Inside a crane's control box, 457 x 237 mm of clear floor, the electrical devices need a common base that can be wired on the bench. From the middle of the floor, four M8 bolts come through at x = ±135 and y = -98 and -55 mm. The devices have feet 4 mm thick for M4 x 8 screws: seven at x = -185, -122, -58, 0, 52, 105 and 173, each with screws at y = -5 and 95; two small ones at x = 100 and 175, with screws at y = -95 and -29; and a terminal strip with screws at x = -105 and 65, y = -70. Each crane has two boxes with different sets of devices, 300 boxes a year.

All devices screw down from the front, and nobody can reach behind the base once it is in the box. So the M4 threads are in the plate itself. An M4 x 8 screw through a 4 mm foot has 4 mm left, and a 5 mm plate takes all of it without the screw touching the box behind.

The plate is 436 x 222 mm with 5 mm corners. That leaves 10.5 mm at the ends and 7.5 mm at the sides, so it drops in freely between the box's walls. Four 9 mm holes pass the M8 bolts.

It has all 20 threads, whichever box it goes into. With the smaller set of devices a few stay empty, but there is one part to cut and stock.

S235 is laser cut, then tapped in a jig and zinc plated, which protects it without a layer of paint in the threads.

The model, in FreeCAD:

```python
"""Switchgear plate."""

import FreeCAD as App
import Part
from FreeCAD import Vector

BOX_RAIL_X = (-135, 135)
BOX_SCREWS = [(x, y) for x in BOX_RAIL_X for y in (-98, -55)]
PANEL_L = 436
PANEL_W = 216
PANEL_T = 5
DEVICE_X = (-185, -122, -58, 0, 52, 105, 173)
DEVICE_Y = 45
DEVICE_PITCH = 100
STRIP_AT = (-20, -70)
STRIP_PITCH = 170
RELAY_X = (100, 175)
RELAY_Y = -62
RELAY_PITCH = 66


def holes(shape, spots, d, start, end):
    return shape.cut([Part.makeCylinder(d / 2, end - start, Vector(x, y, start)) for x, y in spots])


def plate(length, width, t, spots, d, corner):
    part = Part.makeBox(length, width, t, Vector(-length / 2, -width / 2, 0))
    part = part.makeFillet(corner, [e for e in part.Edges if e.BoundBox.ZLength > t / 2])
    return holes(part, spots, d, 0, t)


DEVICE_SEATS = [((x, DEVICE_Y), (0, DEVICE_PITCH / 2)) for x in DEVICE_X] + [((x, RELAY_Y), (0, RELAY_PITCH / 2)) for x in RELAY_X]
STRIP_SEAT = (STRIP_AT, (STRIP_PITCH / 2, 0))


def seat_screws(seats):
    return [(x + s * dx, y + s * dy) for (x, y), (dx, dy) in seats for s in (-1, 1)]


DEVICE_TAPS = seat_screws([STRIP_SEAT, *DEVICE_SEATS])

part = plate(PANEL_L, PANEL_W + 6, PANEL_T, BOX_SCREWS, 9, 5)
part = holes(part, DEVICE_TAPS, 4, 0, PANEL_T)

result = part
Part.show(result)
```
